A thin trumpet-shaped plastic cone covers the neck of a robot. At the back it needs a foot that holds it to a flat plate; 150 a year.

Measured from the plate's top face and the robot's centre, x pointing back:
- The plate has two plain 3.4 mm holes at x 92, y ±20. It is 4 mm thick, and 2.9 x 13 tapping screws come up from below.
- The cone's inner face passes about 35 mm above the plate at x 92 and falls backward at roughly 45°. It is also curved from side to side.
- The cone is painted outside, and nothing may show there.
- A hand that leans on the cone puts up to 100 N on the foot.

The top of the foot has to match a face that slopes and curves at once. Printing in nylon powder gives that shape with no tool, which suits 150 pieces. The top follows the cone's inner face with a 0.1 mm glue line, so the foot is bonded over its whole top and no screw shows outside.

In plan it is 52 mm long with round ends and 12 mm deep, which puts plastic all round both screws. An arch 28 mm wide and 18 mm high leaves it on two legs, one over each screw. Together they stand on about 250 mm², so 100 N press them with 0.4 MPa.

The screws reach 9 mm into the foot. Its pilot holes are 2.3 mm wide and 11 mm deep, so the tips never touch the bottom, and the screws cut their own thread.

The model, in build123d:

```python
"""Rear neck foot. Here z counts from the floor, and the plate's top face lies at z = 823."""

import math
from bisect import bisect
from functools import cache
from build123d import *

SIDES = (-1, 1)  # left, right
DOWN = (Align.CENTER, Align.CENTER, Align.MAX)
PILOT = 2.3  # for 2.9 screws that cut their own thread
BOND = 0.1  # glue line
NECK = [(818, -170, 134, 184), (843, -126, 110, 145), (864, -96, 91, 104), (890, -66, 74, 72), (917, -53, 61, 57), (945, -47, 55, 51), (966, -43, 51, 47)]
NECK_WALL = 2.5
NECK_FEET, NECK_FOOT_PITCH = (-104, 92), 40
PLATE_Z = 819
PLATE_T = 4
PLATE_TOP = PLATE_Z + PLATE_T


def row_at(rows, station):
    """The sizes at a station, on smooth curves through the rows."""
    k = min(max(bisect([row[0] for row in rows], station) - 1, 0), len(rows) - 2)
    step = rows[k + 1][0] - rows[k][0]
    t = (station - rows[k][0]) / step

    def slope(j, i):
        a, b, c = rows[max(j - 1, 0)], rows[j], rows[min(j + 1, len(rows) - 1)]
        if j in (0, len(rows) - 1):
            return (c[i] - a[i]) / (c[0] - a[0])
        before, after = b[0] - a[0], c[0] - b[0]
        return ((b[i] - a[i]) * after / before + (c[i] - b[i]) * before / after) / (before + after)

    return [(1 + 2 * t) * (1 - t) ** 2 * rows[k][i] + t * (1 - t) ** 2 * step * slope(k, i) + t * t * (3 - 2 * t) * rows[k + 1][i] + t * t * (t - 1) * step * slope(k + 1, i)
            for i in range(1, len(rows[0]))]


def polar(radius, degrees, centre=(0, 0)):
    return centre[0] + radius * math.cos(math.radians(degrees)), centre[1] + radius * math.sin(math.radians(degrees))


def oval_point(a, b, fullness, degrees):
    """A point of an oval with half axes a and b: fullness 2 is an ellipse, 4 nearly a rectangle."""
    c, s = polar(1, degrees)
    reach = (abs(c) ** fullness + abs(s) ** fullness) ** (-1 / fullness)
    return a * c * reach, b * s * reach


def closed(points):
    return Wire([Edge.make_spline(points, periodic=True, parameters=list(range(len(points) + 1)))])


def neck_point(z, degrees, inset=0):
    def skin(z, degrees):
        front, back, half = row_at(NECK, z)
        x, y = oval_point((back - front) / 2, half, 2 + max(880 - z, 0) / 80, degrees)
        return Vector((front + back) / 2 + x, y, z)

    normal = (skin(z, degrees + 1) - skin(z, degrees - 1)).cross(skin(z + 1, degrees) - skin(z - 1, degrees)).normalized()
    return skin(z, degrees) - Vector(normal.X, normal.Y, 0) * (inset / (1 - normal.Z ** 2))


@cache
def neck_form(inset=0):
    """The trumpet."""
    heights = [NECK[0][0] - inset, *range(NECK[0][0] + 13, NECK[-1][0] + 1, 15)]
    return Solid.make_loft([closed([neck_point(z, 22.5 * k, inset) for k in range(16)]) for z in heights])


def drill(points, diameter, depth=None, plane=Plane.XY):
    """Holes into the part being built, down from a plane; right through if no depth is given."""
    with Locations(*[plane.location * Pos(*point) for point in points]):
        Cylinder(diameter / 2, depth or 600, align=DOWN if depth else Align.CENTER, mode=Mode.SUBTRACT)


x = NECK_FEET[1]

with BuildPart() as foot:
    with BuildSketch(Plane.XY.offset(PLATE_TOP)):
        with Locations((x, 0)):
            SlotCenterToCenter(NECK_FOOT_PITCH, 12, rotation=90)
    extrude(amount=60)
    add(neck_form(NECK_WALL + BOND), mode=Mode.INTERSECT)
    with BuildSketch(Plane.YZ):
        with Locations((0, PLATE_TOP)):
            RectangleRounded(NECK_FOOT_PITCH - 12, 36, 8)
    extrude(amount=200, both=True, mode=Mode.SUBTRACT)
    drill([(x, side * NECK_FOOT_PITCH / 2) for side in SIDES], PILOT, 11, Plane.XY.offset(PLATE_TOP + 11))

result = foot.part
```
